Please design the body of a friction ball joint for a prosthetic arm; it also holds the end of the limb's tube. Measure from the ball's centre, with "ahead" meaning away from the tube.

- Ball: steel, 13.16 mm, with a 7.5 mm neck going ahead. Its stud, 10.2 mm at most, is passed in from the tube's end.
- Behind the ball sits a ring threaded M14 x 0.75, from 2.5 to 5.6 mm behind centre, which is screwed up to take wear.
- Ahead is a disc with its face at 6.4 mm and a recess 15 mm wide, its floor at 7.25 mm. The joint must tilt 20° any way.
- Tube: 19 mm ±0.05, plain end. A fitter removes it, saws it and refits it with hand tools.

The fitter sets the friction, up to 8.8 N m in tilt. Everything stays within 40 mm across, under a foam cover, with sweat about. We build 1,200 a year.

One body has to grip a ball and a tube, and one screw should do both. It is turned from 7075-T6, 27.5 mm across and 29 mm long, then milled, slit and hard anodised for the ball's seat.

The nose bears on a spherical band from 1 mm ahead of the ball's centre to an 11.4 mm mouth, which the stud passes and the ball can't. A 1.5 mm slit runs the full length. From the opposite side, a 9 mm window is cut 2 mm past the axis. That leaves two separate jaws in the middle, so an M4 screw across them closes nose and collar together. At 3 N m it pulls 3 / (0.2 x 0.004) = 3.7 kN.

The tube's seat is plain and 9 mm deep. Its first 7 mm are bored to 18.9 mm, so it grips a little by its own spring. I estimate 8 to 12 N m in tilt at a friction of 0.15. The low end misses 8.8, so this needs a test.

The part in OpenSCAD (millimetres):

```openscad
// Ball housing. Hard anodised, for the ball's seat, and dyed gold. Z runs ahead from the body's tube end, so the ball's centre is at z = 24.

$fn = 96;

eps = 0.01;
EDGE = 0.3;  // broken edge
SLIDE = 0.1;  // play of a loose fit
M4 = 4;
M4_CLOSE = 4.2;
TUBE_D = 19;
SLEEVE_D = 21;
HOUSING_D = 27.5;
HOUSING_L = 29;
NOSE_D = 14.5;
NOSE_R = 0.4;
TAPER_END = 10;
BAND_END = 19.5;
TUBE_GRIP = 0.1;  // the slit collar is bored under the tube's size and grips it by its own spring, however lightly the ball is set
TUBE_SEAT_D = TUBE_D - TUBE_GRIP;
TUBE_SEAT_L = 9;  // plain, so that the fitter can saw the tube to any length
TUBE_RELIEF_D = 19.4;
TUBE_RELIEF_L = 2;
WINDOW_AT = 14.5;
WINDOW_W = 9;
WINDOW_PAST = 2;
HOUSING_SLIT = 1.5;
// one pocket, for the screw's head, shallow for the sake of the web under it; the jaw with the thread is solid
POCKET_AT = 15.7;
POCKET_W = 9;
POCKET_OFF = 7.7;
PINCH_SEAT = 9;
PINCH_AT = 16;
PINCH_OFF = 7.2;
// oblong up to the thread, which eases the stress beside the hole and where it opens into the bore
PINCH_SLOT_AT = 15.2;
PINCH_SLOT_L = 6;
PINCH_THREAD_AT = 5;
SOCKET_D = 13.2;
BALL_IN = 5;  // the ball's centre lies that far behind the tip of the nose
BALL_AT = HOUSING_L - BALL_IN;
// the nose's band begins ahead of the ball's centre, and the mouth flares to pass the neck
SEAT_FROM = 1;
MOUTH_D = 11.4;
FLARE_D = 12.6;
CUP_THREAD = 14;
CUP_FROM = 5.6;
HOUSING_BORE = CUP_THREAD + SLIDE;
CUP_RELIEF_L = 3;  // the thread's relief also frees the ball's equator

HOUSING_GROOVES = [
    [TUBE_RELIEF_D, TUBE_SEAT_L, TUBE_RELIEF_L],
    [HOUSING_BORE, BALL_AT + SEAT_FROM, CUP_RELIEF_L]
];  // diameter, end toward the nose, length
MOUTH_AT = BALL_AT + sqrt(pow(SOCKET_D, 2) - pow(MOUTH_D, 2)) / 2;

thread = BALL_AT - CUP_FROM;

// The rounded corner between the nose's cone and its tip
nose_normal = atan2(HOUSING_D - NOSE_D, 2 * (HOUSING_L - BAND_END));
nose_centre = [NOSE_D / 2 - NOSE_R * tan((90 - nose_normal) / 2), HOUSING_L - NOSE_R];
nose_steps = 12;
nose_arc = [
    for (i = [0 : nose_steps])
        let (a = nose_normal + (90 - nose_normal) * i / nose_steps)
            nose_centre + NOSE_R * [cos(a), sin(a)]
];

module half_section() {
    difference() {
        polygon(concat(
            [
                [TUBE_SEAT_D / 2 + EDGE, 0],
                [SLEEVE_D / 2, 0],
                [HOUSING_D / 2, TAPER_END],
                [HOUSING_D / 2, BAND_END]
            ],
            nose_arc,
            [
                [FLARE_D / 2, HOUSING_L],
                [MOUTH_D / 2, MOUTH_AT],
                [MOUTH_D / 2, BALL_AT],
                [CUP_THREAD / 2, BALL_AT],
                [CUP_THREAD / 2, thread],
                [HOUSING_BORE / 2, thread],
                [HOUSING_BORE / 2, TUBE_SEAT_L + EDGE],
                [HOUSING_BORE / 2 + EDGE, TUBE_SEAT_L],
                [TUBE_SEAT_D / 2, TUBE_SEAT_L],
                [TUBE_SEAT_D / 2, EDGE]
            ]
        ));
        for (groove = HOUSING_GROOVES)
            translate([0, groove[1] - groove[2]])
                square([groove[0] / 2, groove[2]]);
        translate([0, BALL_AT])
            circle(d = SOCKET_D);
    }
}

// A slot of width w, its round ends centred on a and b
module slot(a, b, w) {
    hull()
        for (p = [a, b])
            translate(p)
                circle(d = w);
}

// Extrudes a profile drawn in x and z, between two places on y
module across(from, to) {
    translate([0, to, 0])
        rotate([90, 0, 0])
            linear_extrude(to - from)
                children();
}

difference() {
    rotate_extrude()
        half_section();

    // window
    across(-HOUSING_D, HOUSING_D)
        slot([-HOUSING_D, WINDOW_AT], [WINDOW_PAST - WINDOW_W / 2, WINDOW_AT], WINDOW_W);

    // pocket for the pinch screw's head
    across(PINCH_SEAT, HOUSING_D)
        slot([HOUSING_D, POCKET_AT], [POCKET_OFF, POCKET_AT], POCKET_W);

    // pinch screw's oblong hole and thread
    across(-PINCH_THREAD_AT, HOUSING_D)
        translate([PINCH_OFF, PINCH_SLOT_AT])
            slot([0, -(PINCH_SLOT_L - M4_CLOSE) / 2], [0, (PINCH_SLOT_L - M4_CLOSE) / 2], M4_CLOSE);
    across(-HOUSING_D, 0)
        translate([PINCH_OFF, PINCH_AT])
            circle(d = M4);

    // slit
    translate([0, -HOUSING_SLIT / 2, -eps])
        cube([HOUSING_D, HOUSING_SLIT, HOUSING_L + 2 * eps]);
}
```
